Sparks, spatter and grit fall on a torch lifter all day, and this cover keeps them off its screw and slides. Measure x from the lower end towards the motor and z from the machine's face.

The lifter's body is 265 mm long. Its back plate and two end plates are 117 mm wide; the end plates close both ends and reach z 70, with 2 mm corner radii. M3 threads wait in both sides at x 61.5 and 203.5, z 4.5, and at x 5 and 260, z 61. Inside, the highest moving screw head passes at z 69, and the moving carriage is 112 mm wide. The cover must not touch the machine's face.

It comes off every 100 hours for greasing, with a hand tool, and carries no load beyond handling. We need 1,000 a year.

The end plates already close the ends, so the cover need only be a U: one laser-cut blank with two bends and no welds. Mild steel stands up to hot spatter better than plastic would, and powder coat keeps it from rusting.

The sheet is 0.91 mm thick. The inside is 0.25 mm clear of the end plates at each side and on top, so it slides on after coating and still leaves only a narrow gap for dust. Its top is at z 70.25, which is 1.25 mm above the highest moving screw. The 1 mm inside bends pass over the plates' 2 mm corners without touching. The lower edges stop 0.3 mm short of the machine's face.

Eight plain 3.6 mm holes take the M3 screws, with 0.3 mm of slack all round for errors in bending. They suit thin flat heads, as this sheet is too thin to countersink for M3.

The model, in build123d:

```python
"""Cover. The lower end is at x = 0 and the motor's end at x = -265, so distances towards the motor are negative here; z = 0 is the machine's face."""

from build123d import *

BODY_L, BODY_W = 265, 117
BASE_T = 8
END_T = 10
END_H = 62
COVER_T, COVER_R, COVER_GAP, COVER_HEM = 0.91, 1, 0.25, 0.3
COVER_HOLE = 3.6
COVER_LOW_X = (-61.5, -BODY_L + 61.5)
COVER_LOW_Z, COVER_HIGH_Z = 4.5, 61
COVER_SCREWS = [(x, COVER_LOW_Z) for x in COVER_LOW_X] + [(x, COVER_HIGH_Z) for x in (-END_T / 2, -BODY_L + END_T / 2)]


def facing(point, outward):
    """A hole's or screw's place on a face."""
    return Location(Plane(origin=point, z_dir=outward))


COVER_IN, COVER_TOP = BODY_W / 2 + COVER_GAP, BASE_T + END_H + COVER_GAP
COVER_HOLES = [((x, side * (COVER_IN + COVER_T), z), (0, side, 0)) for side in (-1, 1) for x, z in COVER_SCREWS]

with BuildPart() as cover:
    with BuildSketch(Plane.YZ):
        for wall, mode in ((COVER_T, Mode.ADD), (0, Mode.SUBTRACT)):
            RectangleRounded(2 * (COVER_IN + wall), 2 * (COVER_TOP + wall), COVER_R + wall, mode=mode)
        with Locations((0, COVER_HEM)):
            Rectangle(2 * BODY_W, 2 * COVER_TOP, align=(Align.CENTER, Align.MAX), mode=Mode.SUBTRACT)
    extrude(amount=-BODY_L)
    with Locations(*[facing(*hole) for hole in COVER_HOLES]):
        Hole(COVER_HOLE / 2, 2 * COVER_T)

result = cover.part
```
